Please design the floor and two long sides of an open sample tray for a tube furnace. Datum: middle of the length, underside at zero.

- A flat plate closes each end, its inner face 47 mm from the middle. Both plates are 25 mm wide and 12 mm high, with R4 lower corners and R0.5 rim edges. The joints must be tight to melts.
- The tray slides on its long lower edges in a 44 mm quartz bore, and also stands on a bench.
- Inside go 30 g of sample: 15 mL of powder to 2 mm below the rim, or five 15 mm square coupons flat in a row.
- A stuck tray is tugged lengthwise with 30 N, 9 mm above the underside.
- It sees 1000 °C for a day, 1200 °C briefly, and fast cooling. It may give no metal or alkali to the sample, and the residue must be visible from the side.

Your piece may weigh 20 g. We need 2,000 a year.

Heat, purity, fast cooling and a view of the residue together point to clear quartz glass. At 2,000 a year I fold it from sawn plate: two straight folds under a line burner, then an eased rim. Annealing comes last, once the end plates, of the same glass, are fused on. No mould is needed.

The outside follows the end plates: 25 × 12 mm with R4 corners, 94 mm long. Those corners also give two smooth bearing lines in the bore.

The wall is 1.5 mm throughout, as plate gives it. That makes 6.1 cm³, or 13 g; 3 mm plate would come to 25 g and miss the limit. The inside corners become R2.5, gentle enough for the fold and easy to brush out. Between them the floor is flat for 17 mm, so the coupons lie flat. Filled to 2 mm below the rim, it holds 17 mL.

The tug acts 5.3 mm above the section's centroid: 30/65 + 30 × 5.3 × 8.3/866 = 2 MPa, low for quartz.

The rim edges are R0.5 to meet those of the end plates.

The part in CadQuery (millimetres):

```python
"""Trough. Floor and both side walls, folded hot from one plate."""

import cadquery as cq

LENGTH = 100
WIDTH = 25
HEIGHT = 12
WALL = 1.5
END_WALL = 3  # thickness of each end plate, which LENGTH includes and this part does not
CORNER_R = 4  # outside, along the floor
RIM_R = 0.5  # edges of the rim, bevelled and then rounded by the fire polish
SEAM_X = LENGTH / 2 - END_WALL  # butt seams with the end plates

result = (
    cq.Workplane("XY")
    .box(2 * SEAM_X, WIDTH, HEIGHT, centered=(True, True, False))
    .edges("|X and <Z")
    .fillet(CORNER_R)
    .faces(">Z or |X")
    .shell(-WALL)
    .edges("|X and >Z")
    .fillet(RIM_R)
)
```
